Behind each C13 outlet of a rack power unit run three metal channels that carry its contacts. This piece shuts them in against the outlet's body.
- Channels: 4.2 mm wide, on centres −7, 0 and 7 mm from the outlet's middle, running straight through to the next outlet. Two are live at 230 V, the middle one is earth.
- Two hooks on the body, 8 mm wide, one above and one below, inner faces 29.2 mm apart. Their barbs catch 1.7 mm behind the channels.
- Wired tabs stand to the left and right, at the nearest 6.4 mm from the outlet's middle.
- A plug pushes the channels backward with up to 50 N.
- It is fitted by hand from behind, 64,000 times a year.

The push decides this part. With 50 N spread over three channels and the hooks 14 mm from the middle, the bending moment is about 230 N·mm. A bare plate, 12 mm wide and 1.6 mm thick, would see 45 MPa and bend by about 0.5 mm. Two ribs behind it, 3.5 mm high, make it over ten times as stiff and bring the stress to about 16 MPa. I choose glass-filled PBT V0, which is stiff and insulates.

On the front, fences 2.5 mm high form three grooves as wide as the channels, which keeps live and earth metal 2.8 mm apart. The grooves are open at both ends, so the channels run through.

The plate is 28.8 mm high between the hooks and has 0.1 mm of play under their barbs. Small wings beside each hook stop it from sliding sideways. The 12 mm width keeps it clear of the tabs. Nothing is undercut, so a two-plate mould will do.

CAD program (FreeCAD, mm):

```python
"""C13 back."""

import math

import FreeCAD as App
import Part
from FreeCAD import Vector

C13 = dict(recess=(22.8, 30.8), pins=[(-2, 7, 0), (2, 0, 0), (-2, -7, 0)], back=12, fence=1.5)
HOOK = (8, 1.4)
BACK_PLATE, FENCE, BACK_RIB, FIT = 1.6, 2.5, (1.2, 3.5), 0.1
STRIP = 0.8
HEEL_Y = 1.7
DRAFT = 1


def hook_y(kind):
    """The inner face of a hook, at its root."""
    return kind["recess"][1] / 2 - 0.8


def back_end(kind):
    return hook_y(kind) - 2 * FIT


def drafted_block(size_x, size_y, height, center):
    """A block that narrows away from its base; a negative height points down."""
    x, y, h = size_x / 2, size_y / 2, abs(height)
    inset = h * math.tan(math.radians(DRAFT))
    block = Part.makeWedge(
        -x, 0, -y, -y + inset, -x + inset,
        x, h, y, y - inset, x - inset,
    )
    # The wedge narrows along Y; turn it to stand along Z
    block.rotate(Vector(0, 0, 0), Vector(1, 0, 0), 90 if height > 0 else -90)
    block.translate(center)
    return block


kind = C13

# Snaps between the hooks and takes the push of the plug; a groove holds the channel of each contact
width, end, groove = kind["back"], back_end(kind), 2 * HEEL_Y + STRIP
pitch = kind["pins"][0][1]

length = 2 * (end + HOOK[1])
plate = Part.makeBox(width, length, BACK_PLATE, Vector(-width / 2, -length / 2, -BACK_PLATE))
corners = [e for e in plate.Edges if abs(e.Vertexes[0].Z - e.Vertexes[1].Z) > BACK_PLATE / 2]
plate = plate.makeFillet(0.5, corners)

notches = [
    Part.makeBox(
        HOOK[0], 2 * HOOK[1], BACK_PLATE, Vector(-HOOK[0] / 2, y - HOOK[1], -BACK_PLATE)
    )
    for y in (-length / 2, length / 2)
]

# Fences between the grooves, and outside the outer ones
inner_fences = [
    drafted_block(width, pitch - groove, FENCE, Vector(0, y, 0))
    for y in (-pitch / 2, pitch / 2)
]
outer_y = pitch + (groove + kind["fence"]) / 2
outer_fences = [
    drafted_block(width, kind["fence"], FENCE, Vector(0, y, 0))
    for y in (-outer_y, outer_y)
]

rib_x = (HOOK[0] - BACK_RIB[0]) / 2
ribs = [
    drafted_block(BACK_RIB[0], 2 * (end - HOOK[1]), -BACK_RIB[1], Vector(x, 0, -BACK_PLATE))
    for x in (-rib_x, rib_x)
]

result = plate.cut(notches).multiFuse(inner_fences + outer_fences + ribs).removeSplitter()
Part.show(result)
```
